- Two leads leave a small motor through a notch in its steel tube. This part keeps dust out there, guards the leads from the steel edge and holds them against light tugs.
- Tube: 31 mm outside, 1.5 mm wall.
- Notch: 6 mm wide, open at the tube's rear end, closed in front by a 3 mm radius. Datum: the centre of that radius.
- A rigid plastic key closes the notch from behind, its face 4 mm behind the datum.
- Leads: PVC insulated, 1.55 mm across, passing straight out through the tube wall, side by side across the notch.
- Assembly: this part is already on the leads when the tube slides over it lengthwise, notch first.
- Dry rooms, household dust (IP50, no water). The motor gets warm, and an oil-soaked bush sits nearby.
- One per motor, 200,000 motors a year.

To seal without glue, the part must be larger than its opening and soft enough to give. It is moulded in nitrile rubber, which tolerates traces of oil from the bush.

A groove as wide as the 1.5 mm tube wall runs round the sides and the front, so the tube slides straight in. The waist inside the groove is 6.7 mm wide, and the 6 mm notch squeezes it by 0.7/6.7 = 10%. At the rear the rubber reaches 4.5 mm from the datum, so the key presses it back by 0.5 mm and closes the last side.

Lips 1 mm thick lie inside and outside the tube, curved to match it. They overlap the notch's edge by 1.1 mm, which keeps the grommet from being pulled through. Rubber stretches enough for the groove to come out of the mould.

The two holes are 1.3 mm for 1.55 mm leads, so they grip and seal. At 2.4 mm apart they leave 1.1 mm of rubber between them.

CAD program (CadQuery, mm):

```python
"""Grommet. As moulded, before tube, key and leads squeeze it; curved about z, and the leads pass along x."""

import cadquery as cq

MOTOR_D = 31
MOTOR_L = 57
FRONT_RIM = 4.3
REAR_RIM = 2.7
TUBE_BORE = 28
SPIGOT_L = 1.8
LIP = 1
CARD_T = 1.2
NOTCH_W, NOTCH_L, GROMMET_LIP, GROMMET_HOLE, WIRE_PITCH = 6, 7, 1.1, 1.3, 2.4
WAIST_W, END_SQUEEZE = 6.7, 0.5  # notch and key squeeze the grommet by 10%
TUBE_L = MOTOR_L - FRONT_RIM - REAR_RIM
REAR_T = REAR_RIM + SPIGOT_L
CARD_S = MOTOR_L - REAR_T
GROMMET_S = FRONT_RIM + TUBE_L - NOTCH_L


def make_ring(bore, outside, bottom, top):
    return (
        cq.Workplane("XY", origin=(0, 0, bottom))
        .circle(outside / 2)
        .circle(bore / 2)
        .extrude(top - bottom)
    )


def make_slot(width):
    return (
        cq.Workplane("YZ")
        .center(0, NOTCH_L)
        .slot2D(2 * NOTCH_L + width, width, 90)
        .extrude(MOTOR_D)
    )


inner, outer, end = TUBE_BORE / 2 - LIP, MOTOR_D / 2 + LIP, CARD_S - CARD_T - GROMMET_S + END_SQUEEZE

# notch for the grommet
tube = make_ring(TUBE_BORE, MOTOR_D, NOTCH_L - TUBE_L, NOTCH_L).cut(make_slot(WAIST_W))

wires = (
    cq.Workplane("YZ")
    .pushPoints([(-WIRE_PITCH / 2, 0), (WIRE_PITCH / 2, 0)])
    .circle(GROMMET_HOLE / 2)
    .extrude(MOTOR_D)
)

grommet = (
    make_slot(NOTCH_W + 2 * GROMMET_LIP)
    .intersect(make_ring(2 * inner, 2 * outer, -NOTCH_W, end))
    .cut(tube)
    .cut(wires)
)

result = grommet
```
